The long top edge of a welded wagon tray needs a rim that stiffens the wall, takes knocks from containers, and carries the hoist rings. Make it suit 50 a year.

Across is measured outward from the wall's inner face, along from the tray's middle. The wall is 12.7 thick and welded under the rim; a blending strip, also welded under it, fills from 12.7 to 25.4. At each end the rim meets an end bar 63.5 wide, whose inner edge is at 1,637.5 along. The tray's inside must stay clear, and outside there is room up to 200.

Two M20 swivel hoist rings screw in from above at 1,490 either way. They must sit outside the wall, so that their holes can't leak. With four rings on the tray and only two pulling, each lifts 20 kN. The tray's walls are stainless, and it is washed to decontaminate it.

A rim of constant section is a length of bar, so I saw it from stainless 304 flat bar, 76.2 x 28.575 mm, in the low-carbon grade because it is welded all along. The bar's rounded edges are easy to wash and don't catch a container.

The ends are mitred from 3,275 mm inside to 3,402 outside. Because the end bar is narrower, the cut isn't at 45 degrees: it runs 63.5 mm along over 76.2 across, so both bars meet corner to corner.

The two M20 threads go through the full thickness, which gives 28.6 mm of thread, 1.4 times the diameter. They lie 49.2 mm from the inner edge, well outside the wall, with 17 mm left to the outer edge. The strip below ends 23.8 mm from their centre. Bending there is 20,000 x 23.8 = 476,000 Nmm; spread over about 68 mm of bar, that is some 50 MPa.

The model, in build123d:

```python
"""Side rim."""

from build123d import *

WIDTH = 2330
T_10 = 9.53
SIDE_RIM, END_RIM, RIM_T, RIM_EDGE = 76.2, 63.5, 28.575, 2  # flat bars with round edges
RIM_X = WIDTH / 2
WALL_X = RIM_X - SIDE_RIM
LIFT_THREAD, LIFT_AT = 20, (1138, 1490)  # in the rim, outside the pan, for four swivel hoist rings M20 of 2.5 t, which lift the tray or the whole empty wagon
AXLE_Y = 1250
HOUSING_HALF = 372
END_Y = AXLE_Y + HOUSING_HALF
END_FACE = END_Y + T_10
APRON_GAP = 6  # between the end of the wagon's frame and the inner face of the tray's end wall
APRON_IN = END_FACE + APRON_GAP
RIM_Y = APRON_IN + END_RIM


def make_rim_bar(inner, outer, width):
    """A mitred bar along x, from its half lengths; its inner edge lies on y = 0."""
    with BuildPart() as bar:
        with BuildSketch():
            Polygon((-inner, 0), (inner, 0), (outer, width), (-outer, width), align=None)
        extrude(amount=RIM_T / 2, both=True)
        with BuildSketch(Plane.YZ):
            with Locations((width / 2, 0)):
                RectangleRounded(width, RIM_T, RIM_EDGE)
        extrude(amount=outer, both=True, mode=Mode.INTERSECT)
    return bar.part


LIFT_HOLES = [(way * LIFT_AT[1], LIFT_AT[0] - WALL_X) for way in (-1, 1)]

with BuildPart() as rim:
    add(make_rim_bar(APRON_IN, RIM_Y, SIDE_RIM))
    with Locations(LIFT_HOLES):
        Hole(LIFT_THREAD / 2)

result = rim.part
```
